Please draw the driven gear of a small scanner that turns a lens at about 87 rpm. The motor's stainless steel pinion has 28 teeth, module 0.5, 20 degree pressure angle, on an axis 15 mm away. It turns at 100 rpm and is 4 mm wide.

Datum: the rear face of the spindle's bearing, distances to the rear. The spindle's tail is 8 mm in diameter and 10 mm long, with a flat 3.4 mm from its axis. A laser beam passes through its bore and must stay clear. The bearing's inner ring is 10.6 mm across, and only that ring may be touched.

A fixed plate with a 14 mm hole fills the first 3 mm. The pinion lies from 6 to 10 mm. Around the gear there is a bore of 18.6 mm, and the laser's face stands at 12.2 mm.

A stalled motor puts 0.12 N m on the spindle. Quiet running matters. Three per stand, 450 a year, bonded on at assembly.

The axis distance gives the tooth count: 2 x 15 / 0.5 = 60 teeth in all, less 28, leaves 32. The speed is then 100 x 28 / 32 = 87.5 rpm. The gear is 17 mm over its teeth, 0.8 mm clear of the bore round it.

At that size it can't pass the plate's 14 mm hole, so a hub 10.4 mm across and 6 mm long reaches through to the bearing's inner ring and sets the teeth in line with the pinion, 4 mm wide.

A stall gives 0.12 / 0.008 = 15 N at the teeth. With a form factor of about 0.36, that is 15 / (4 x 0.5 x 0.36) = 21 MPa, easy for brass C360, which also runs quietly with a steel pinion.

The blank is turned from bar, the D-shaped bore broached and the teeth hobbed. The bore is 8.06 mm: the flat carries the torque and the play leaves room for adhesive.

The part in CadQuery (millimetres):

```python
"""Spindle gear. Origin on the axis in the bearing's rear face; the rear is toward -Z."""

from math import acos, cos, degrees, pi, radians, sin, sqrt, tan
import cadquery as cq

MODULE = 0.5
SPINDLE_TEETH = 32
GEAR_Z = -10
GEAR_W = 4
BEARING = (8, 16, 5)
SPINDLE_HEAD = (10.4, 8.8)
SPINDLE_FLAT = 3.4
BACKLASH = 0.05
SPINDLE_SEAT = (BEARING[0], SPINDLE_FLAT, 0.06)


def polar(r, angle):
    return r * cos(radians(angle)), r * sin(radians(angle))


def gear_outline(plane, teeth):
    """Involute teeth of 20 degrees, the first on +x."""
    pitch = MODULE * teeth / 2
    base, tip, root = pitch * cos(radians(20)), pitch + MODULE, pitch - 1.25 * MODULE
    involute = lambda r: degrees(tan(acos(min(base / r, 1))) - acos(min(base / r, 1)))
    half = lambda r: degrees((pi * MODULE / 2 - BACKLASH) / 2 / pitch) + involute(pitch) - involute(r)
    sketch = plane.moveTo(*polar(root, -half(root)))
    for a in (360 * k / teeth for k in range(teeth)):
        if a > 0:
            sketch = sketch.lineTo(*polar(root, a - half(root)))
        sketch = (
            sketch.threePointArc(polar(pitch, a - half(pitch)), polar(tip, a - half(tip)))
            .lineTo(*polar(tip, a + half(tip)))
            .threePointArc(polar(pitch, a + half(pitch)), polar(root, a + half(root)))
        )
    return sketch.close()


def d_bore(plane, d, to_flat, play):
    r, y = (d + play) / 2, to_flat + 0.02
    x = sqrt(r**2 - y**2)
    return plane.moveTo(-x, y).threePointArc((0, -r), (x, y)).close()


rear = cq.Workplane("XY", origin=(0, 0, GEAR_Z))
head = (
    cq.Workplane("XY", origin=(0, 0, GEAR_Z + GEAR_W))
    .circle(SPINDLE_HEAD[0] / 2)
    .extrude(-GEAR_Z - GEAR_W)
)
bore = d_bore(rear, *SPINDLE_SEAT).extrude(-GEAR_Z, combine=False)

gear = gear_outline(rear, SPINDLE_TEETH).extrude(GEAR_W, combine=False).union(head).cut(bore)

result = gear
```
